Background: each lifting screw of a pallet carrier rises through a slot in the top plate. Under the slot run a sprocket and a chain. This part keeps fingers out of them, and carries a pin that stops the chain from jumping.

Requirements (mm from the screw's axis, x outward):
- Screw: 24 across, turning.
- Slot: 104 along y, 56 along x.
- Top plate: 7.94 thick, with countersunk holes for M5 x 12 screws from above at (-48, ±40).
- Sprocket: its top is 6.7 below the top plate.
- Pin: a bought clinch standoff for a 7.1 hole, at radius 34.5 on the outer diagonal. Two of the four corners are mirror images of the others.
- Push of 250 N from above.
- 400 a year.

Only 6.7 mm is free between top plate and sprocket, so this is a flat plate. At 4.76 mm thick it leaves 1.9 mm above the sprocket, and its M5 threads still have nearly six turns. The screws reach 12 - 7.94 = 4.1 mm into it and do not come out below.

It measures 96 x 116 mm. That covers the slot with 6 mm over at each end and 8 mm on the outer side, and reaches inward to the two screws. The hole for the lifting screw is 27 mm, so the gap round it is 1.5 mm, too narrow for a finger.

All holes go straight through and lie evenly about the x axis, except the pin's. Turned over, the same plate serves the mirrored corners, and only the pin is pressed in from the other face. I laser-cut it from S235, with the two screw holes at 4.2 mm, tap these M5, tumble the plate and have it zinc plated.

CAD program (build123d, mm):

```python
"""Screw guard."""

import math
from collections import namedtuple
from functools import cache
from build123d import *

PLATE_5 = 4.76
WINDOW_R = 8
SPINDLE_D = 24
GUARD_X, GUARD_W, GUARD_BOLTS = (-60, 36), 116, [(-48, -40), (-48, 40)]  # from the screw's axis
KEEPER_R, CHAIN_KEEPER = 34.5, (7.1, 25)  # 1 outside the chain, which has to rise 5 to jump a tooth
DOWN = (0, 0, -1)
HANGING = (Align.CENTER, Align.CENTER, Align.MAX)
PITCH = {3: 0.5, 4: 0.7, 5: 0.8, 6: 1, 8: 1.25, 10: 1.5, 12: 1.75}
Holes = namedtuple("Holes", "d spots along depth pitch blind sink ream", defaults=(0, False, 0, False))


def polar(r, angle):
    return r * math.cos(math.radians(angle)), r * math.sin(math.radians(angle))


def level(z, points):
    return [(x, y, z) for x, y in points]


def plain(d, spots, along, depth):
    return Holes(d, spots, along, depth)


def tapped(m, spots, along, depth, blind=False, pitch=None):
    return Holes(m, spots, along, depth, pitch or PITCH[m], blind)


def seats(holes, over=0):
    """Where the screws of these holes bear, so far above the mouths."""
    back = -Vector(holes.along)
    return [Plane(Vector(p) + back * over, z_dir=back).location for p in holes.spots]


def drill(*groups):
    """Holes in the part that is being built. Threads are plain, at the major diameter."""
    for holes in groups:
        with Locations(*seats(holes)):
            Cylinder(holes.d / 2, holes.depth, align=HANGING, mode=Mode.SUBTRACT)
            if holes.blind and holes.pitch:
                Cylinder((holes.d - holes.pitch) / 2, holes.depth + 3 * holes.pitch, align=HANGING, mode=Mode.SUBTRACT)
            elif holes.blind:
                with Locations((0, 0, -holes.depth)):
                    Cone(0, holes.d / 2, 0.3 * holes.d, align=HANGING, mode=Mode.SUBTRACT)
            if holes.sink:
                Cone(holes.d / 2, holes.sink / 2, (holes.sink - holes.d) / 2, align=HANGING, mode=Mode.SUBTRACT)


GUARD_HOLES = {"screws": tapped(5, level(PLATE_5, GUARD_BOLTS), DOWN, PLATE_5),
               "keeper": plain(CHAIN_KEEPER[0], [(*polar(KEEPER_R, 45), PLATE_5)], DOWN, PLATE_5)}


@cache
def make_screw_guard():
    """It shuts the top plate's slot toward the sprocket and the chain. Turned over, it fits the opposite hand."""
    with BuildPart() as guard:
        with BuildSketch():
            with Locations((sum(GUARD_X) / 2, 0)):
                RectangleRounded(GUARD_X[1] - GUARD_X[0], GUARD_W, WINDOW_R)
            Circle(SPINDLE_D / 2 + 1.5, mode=Mode.SUBTRACT)
        extrude(amount=PLATE_5)
        drill(*GUARD_HOLES.values())
    return guard.part


result = make_screw_guard()
```
